This is the moving part of a bleed valve that limits the vacuum in a dry vane pump. Atmosphere pushes it inward off its seat, and a spring pushes it back. Heights run outward from the pump's face, z = 0.

- Seat: flat aluminium ring at z 28, facing inward, with a 39 mm opening. The bore round the part is 50.4 mm.
- Open stop: a slotted crown at z 21, 38 mm inside and 44 mm outside. The travel must be 4.5 mm.
- Stem: stainless steel, 5.94 mm across, along the axis. The part slides on it without oil.
- The stem's collar is 10 mm across. The setting moves it between z 18 to 20 and z 38 to 40, and it must never touch the part.
- Spring: 18 mm outside, 14 mm inside, up to 102 N when shut and 122 N when open, reaching inward from the part.
- Up to 80 kPa; dusty room air.
- 2,000 are needed each year.

The part slides dry on stainless steel, where brass runs well, and C360 turns cleanly to a flat face.

The rim is 42 mm across. It overlaps the 39 mm seat by 1.5 mm and lands on the crown by 2 mm. Its thickness follows from the travel: 28 − 21 − 4.5 = 2.5 mm. With the full 102 N and no vacuum, a cut across the rim sees about 51 × (12.7 − 5.1)/(28.5 × 2.5²/6) = 13 MPa.

The hub is 13.5 mm across and centres the 14 mm spring. It guides the disc over 14 mm of stem. With 0.06 mm of play, the rim can tilt by only 0.06 × 21/14 = 0.09 mm.

At the weakest setting the collar comes in to z 18, where it would push a plain disc off its seat. A cup 11 mm across and 11 mm deep takes it in, with 1 mm to spare beneath.

CAD program (FreeCAD, mm):

```python
"""Valve disc."""

import FreeCAD as App
import Part
from FreeCAD import Vector

SEAT_Z = 28
STEM_D = 6
DISC_D = 42
DISC_T = 2.5
DISC_TAIL = 3
DISC_HUB, DISC_CUP = 13.5, (11, 11)  # the hub centres the spring, and the spindle's collar sinks into the cup

cup_d, cup_depth = DISC_CUP

disc = Part.makeCylinder(DISC_D / 2, DISC_T, Vector(0, 0, SEAT_Z - DISC_T))
hub = Part.makeCylinder(DISC_HUB / 2, SEAT_Z - DISC_TAIL, Vector(0, 0, DISC_TAIL))
disc = disc.fuse(hub).removeSplitter()

disc = disc.cut(Part.makeCylinder(cup_d / 2, cup_depth, Vector(0, 0, SEAT_Z - cup_depth)))
disc = disc.cut(Part.makeCylinder(STEM_D / 2, SEAT_Z))

result = disc.removeSplitter()
Part.show(result)
```
